- Hangs a demolition tool from a toy-scale excavator; the owner pulls it out to change tools.
- Datum: the outer face of the near bracket cheek. The cheeks fill 0 to 3 mm and 35 to 38 mm along the pin, with 6 mm reamed holes.
- The host's eye, bored 6 mm, lies somewhere in the gap between them.
- A loose washer, 8.8 mm across with a 6.2 mm hole, fills 38 to 38.8 mm and backs the keeper.
- A flat keeper, 1 mm thick, lies from 38.8 to 39.8 mm. Its 6.2 mm hole slips over the pin, then slides 0.6 mm sideways to lock it.
- Load: about 430 N across the pin, when the tool's tips are pushed with 100 N.
- Wet, gritty use. 600 a year, two per tool.

The holes fix the diameter, so the question is whether 6 mm is enough. Taking all 430 N at mid-gap, over the 35 mm between the cheeks' middles, the bending stress is about 180 MPa. Stainless steel 303 carries that, resists the wet and turns cleanly from bar.

The shank is 5.96 mm, free enough to pull out by hand. A head of 8.5 × 1.3 mm stops it at the near cheek. At the far end a groove from 38.5 to 40.1 mm gives the keeper 0.3 mm of room on each side. The groove is 4.8 mm in diameter: the keeper's edge comes to 2.5 mm from the axis, so it clears the bottom by 0.1 mm and still catches nearly 0.5 mm of the end land. The shank ends at 41 mm with a 0.4 mm chamfer, which finds the far hole. One groove and one head keep it a plain lathe job.

The model, in build123d:

```python
"""Mount pin."""

import math
from build123d import *

def tangent_length(radius, turn):
    return radius * math.tan(math.radians(abs(turn)) / 2)


def trace(points, closed=True):
    """Lines and arcs through (u, v) or (u, v, corner); a positive corner is a radius, a negative one a chamfer."""
    spots, edges, last, first = [Vector(p[0], p[1]) for p in points], [], None, None
    for k, (point, spot) in enumerate(zip(points, spots)):
        corner, enter, leave, edge = point[2] if len(point) > 2 else 0, spot, spot, None
        if corner and (closed or 0 < k < len(points) - 1):
            back, on = (spots[k - 1] - spot).normalized(), (spots[(k + 1) % len(spots)] - spot).normalized()
            reach = tangent_length(corner, 180 - back.get_angle(on)) if corner > 0 else -corner
            enter, leave = spot + back * reach, spot + on * reach
            edge = Edge.make_tangent_arc(enter, -back, leave) if corner > 0 else Edge.make_line(enter, leave)
        if last is None:
            first = enter
        elif (enter - last).length > 1e-5:
            edges.append(Edge.make_line(last, enter))
        edges += [edge] if edge else []
        last = leave
    if closed and (first - last).length > 1e-5:
        edges.append(Edge.make_line(last, first))
    return edges


class Outline(BaseSketchObject):
    """A closed outline with rounded or chamfered corners."""

    def __init__(self, points, mode=Mode.ADD):
        face = Face(Wire(trace(points)))
        super().__init__(face if face.normal_at().Z > 0 else -face, mode=mode)


RUN = 0.04
EDGE = 0.3                       # chamfer on the head's rim
SEAL_WIDE = 1.3
THIN_T = 0.8
CLEAR = 0.3
CHEEK_T = 3
CHEEK_GAP = 32
MOUNT_D = 6
MOUNT_HEAD_D, MOUNT_HEAD, MOUNT_TAIL = 8.5, 1.3, 3
KEEPER_T = 1
KEEPER_GROOVE_D = 4.8
CHEEK_OUT = CHEEK_GAP / 2 + CHEEK_T
MOUNT_PIN = [(0, -MOUNT_HEAD), (MOUNT_HEAD_D / 2, -MOUNT_HEAD, -EDGE), (MOUNT_HEAD_D / 2, 0), ((MOUNT_D - RUN) / 2, 0),
             ((MOUNT_D - RUN) / 2, 2 * CHEEK_OUT + MOUNT_TAIL, -0.4), (0, 2 * CHEEK_OUT + MOUNT_TAIL)]
KEEPER_GROOVE = (2 * CHEEK_OUT + THIN_T - CLEAR, KEEPER_T + 2 * CLEAR)     # (from, wide)


def washer(outside, inside, thickness):
    with BuildPart() as ring:
        with BuildSketch():
            Circle(outside / 2)
            Circle(inside / 2, mode=Mode.SUBTRACT)
        extrude(amount=thickness)
    return ring.part


def turned(section):
    with BuildPart() as piece:
        with BuildSketch(Plane.XZ):
            Outline(section)
        revolve(axis=Axis.Z)
    return piece.part


def groove(d_from, d_to, z, wide=SEAL_WIDE):
    """The ring that a groove takes out between two diameters, with its middle at z."""
    return Pos(0, 0, z - wide / 2) * washer(max(d_from, d_to), min(d_from, d_to), wide)


start, wide = KEEPER_GROOVE
with BuildPart() as pin:
    add(turned(MOUNT_PIN))
    add(groove(MOUNT_D + 1, KEEPER_GROOVE_D, start + wide / 2, wide), mode=Mode.SUBTRACT)

result = pin.part
```
